The chassis slides sideways across its front axle on two round bars. Please design the lug that holds one bar's bush on the chassis bulkhead. Four serve each machine, 600 a year.

- Bar: 30 mm, level and parallel to the bulkhead, with its axis 41 mm ahead of the bulkhead's face.
- Bush: wrapped composite, 30 x 34 x 20 mm long, pressed in.
- The lug's outer face stands 166 mm from the machine's middle plane. It is also the end stop: a 44 mm ring round the bar meets it with up to 8 kN.
- Worst load from the bar: 8 kN towards or away from the bulkhead, together with 5 kN upright.

Mud and rain reach it. All bushes must line up once the chassis is finished.

A plate on edge, square to the bar, takes both loads in its own plane. I cut it from 20 mm S355, so the bush is held over nearly its full length, and weld its foot to the bulkhead.

The eye has a 31 mm radius round the 34 mm seat. That leaves 28 mm of steel beside the hole: 8,000 / (28 x 20) = 14 MPa. It also gives the 44 mm stop ring a full face to land on.

The sides widen to a 76 mm foot. Upright load bends it with 5 kN x 41 mm = 205 N m, or 11 MPa. The stop's 8 kN bends it sideways with 328 N m, or 65 MPa.

Welding would pull a finished seat out of line, so the seat is bored afterwards. A hole cut to the finished 34 mm would leave no metal for that, so I cut it to 30 mm, which leaves 2 mm all round. Once the chassis is welded, both lugs of a bar are bored in line to 34 H7 and chamfered. Chamfers of 0.5 mm at both mouths start the bush.

The model, in build123d:

```python
"""Guide lug. The origin lies on the bar's axis; z runs along the bar, and the foot meets the bulkhead at y = -41."""

from math import acos, atan2, degrees, hypot, radians, sin, tan
from build123d import *

BULKHEAD_X = 244
GUIDE_X = 203
GUIDE_LUG_T = 20
GUIDE_SEAT = 34  # H7, bored in line and chamfered after welding
BORE_STOCK = 2  # left all round for that


def bearing_of(a, b):
    return degrees(atan2(b[1] - a[1], b[0] - a[0]))


LOW = (Align.CENTER, Align.CENTER, Align.MIN)
CUT = Mode.SUBTRACT


def rounded_path(points, closed):
    """Lines and arcs through corners (x, y) or (x, y, radius)."""
    spots, runs = [Vector(*p[:2]) for p in points], []
    for k, (p, here) in enumerate(zip(points, spots)):
        if len(p) < 3 or not p[2]:
            runs.append([here])
            continue
        a, b = (spots[k - 1] - here).normalized(), (spots[(k + 1) % len(spots)] - here).normalized()
        half = acos(a.dot(b)) / 2
        runs.append([here + a * (p[2] / tan(half)), here + (a + b).normalized() * (p[2] / sin(half) - p[2]), here + b * (p[2] / tan(half))])
    edges = []
    for k, run in enumerate(runs):
        if len(run) == 3:
            edges.append(Edge.make_three_point_arc(*run))
        following = runs[(k + 1) % len(runs)][0]
        if (closed or k + 1 < len(runs)) and (following - run[-1]).length > 1e-6:
            edges.append(Edge.make_line(run[-1], following))
    return Wire(edges)


def outline(points, plane=Plane.XY):
    """A face inside corners (x, y) or (x, y, radius), looking along the plane's normal."""
    turning = sum(a[0] * b[1] - a[1] * b[0] for a, b in zip(points, points[1:] + points[:1]))
    return plane.location * Face(rounded_path(points if turning > 0 else points[::-1], True))


def plate(points, thick, at=0, plane=Plane.XY, mode=Mode.ADD):
    extrude(outline(points, plane.offset(at)), thick, mode=mode)


def rounds(d, points, z0, z1, plane=Plane.XY, mode=Mode.ADD):
    with Locations(*[plane.location * Pos(x, y, z0) for x, y in points]):
        Cylinder(d / 2, z1 - z0, align=LOW, mode=mode)


def holes(d, points=((0, 0),), z0=-1500, z1=1500, plane=Plane.XY):
    rounds(d, points, z0, z1, plane, CUT)


def eye_outline(half, foot, centre, r):
    """An eye that tapers from its foot to a round top about the height centre."""
    lean = bearing_of((0, centre), (half, foot)) + degrees(acos(r / hypot(half, centre - foot)))
    return [(half, foot), (0, centre + r / sin(radians(lean)), r), (-half, foot)]


reach = BULKHEAD_X - GUIDE_X
half = 38
r = 31
thick = GUIDE_LUG_T
hole = GUIDE_SEAT - 2 * BORE_STOCK

with BuildPart() as p:
    plate(eye_outline(half, -reach, 0, r), thick)
    holes(hole)

result = p.part
```
